A 300 g toy stands on four of these, and each also closes the hole of a housing screw, so that a child can't reach the screw and, behind it, the battery.

- The hole, measured up from the housing's underside: a recess Ø9.4, 1 mm deep, then a shaft Ø6.6. The screw's head, Ø4.9, starts 3.3 mm up in two of the holes and far higher in the other two.
- The underside must stand 0.5 mm above the table.
- Grip on smooth tables while a child turns knobs and presses keys.
- A child will pick at it with fingernails; allow for 90 N if it can be gripped.
- Indoors, wiped with a damp cloth.
- 200,000 a year. It is fitted last, from below, and only a workshop takes it out again.

Grip and a good bond to the housing point to nitrile rubber, pressed in a mould that parts at the shoulder.

The head is 9.2 mm across and 1.5 mm high: 1 mm fills the recess and 0.5 mm stands out. With 0.1 mm round it there is no gap for a nail, and the lower edge is rounded by 0.7 mm.

A shank of 6.5 mm plugs the shaft. It is 2 mm long and so ends 3 mm above the underside, 0.3 mm short of the screw's head in the two shallow holes; one 0.4 mm longer would touch the screw and hold the foot out of its recess. Its end is chamfered to find the hole, and has a 3 mm hollow, 2 mm deep.

Shoulder and shank are both glued, about 65 mm² in all. A 90 N pull would put 1.4 MPa into the bond.

The part in FreeCAD (millimetres):

```python
"""Foot. Plugs a screw's well, bonded at shoulder and shank. Its head fills the recess and leaves no gap for a nail. The table is at z = 0, the housing's underside at z = BOTTOM"""

import FreeCAD as App
import Part
from FreeCAD import Vector
from math import radians, sqrt, tan

BOTTOM = 0.5
DRAFT = 0.6
WELL_D = 6.6
FOOT_D = 9.2
FOOT_SUNK = 1
FOOT_SHANK = 2


def peg(diameter, start, end, draft=DRAFT):
    """A round boss or cored hole along z: so wide at its start, and narrower toward its end."""
    height = abs(end - start)
    direction = Vector(0, 0, 1 if end > start else -1)
    return Part.makeCone(diameter / 2, diameter / 2 - height * tan(radians(draft)), height, Vector(0, 0, start), direction)


shoulder, shank = BOTTOM + FOOT_SUNK, WELL_D / 2 - 0.06
rim, fillet = FOOT_D / 2, 0.7
inset = fillet * (1 - sqrt(0.5))
corner = Part.Arc(Vector(rim - fillet, 0, 0), Vector(rim - inset, 0, inset), Vector(rim, 0, fillet)).toShape()
outline = Part.makePolygon([
    Vector(rim, 0, fillet),
    Vector(rim, 0, shoulder),
    Vector(shank, 0, shoulder),
    Vector(shank, 0, shoulder + FOOT_SHANK - 0.3),
    Vector(shank - 0.3, 0, shoulder + FOOT_SHANK),
    Vector(0, 0, shoulder + FOOT_SHANK),
    Vector(0, 0, 0),
    Vector(rim - fillet, 0, 0),
])
profile = Part.Face(Part.Wire([corner] + outline.Edges))
foot = profile.revolve(Vector(0, 0, 0), Vector(0, 0, 1), 360)
foot = foot.cut(peg(3, shoulder + FOOT_SHANK, shoulder, 3))

result = foot
Part.show(result)
```
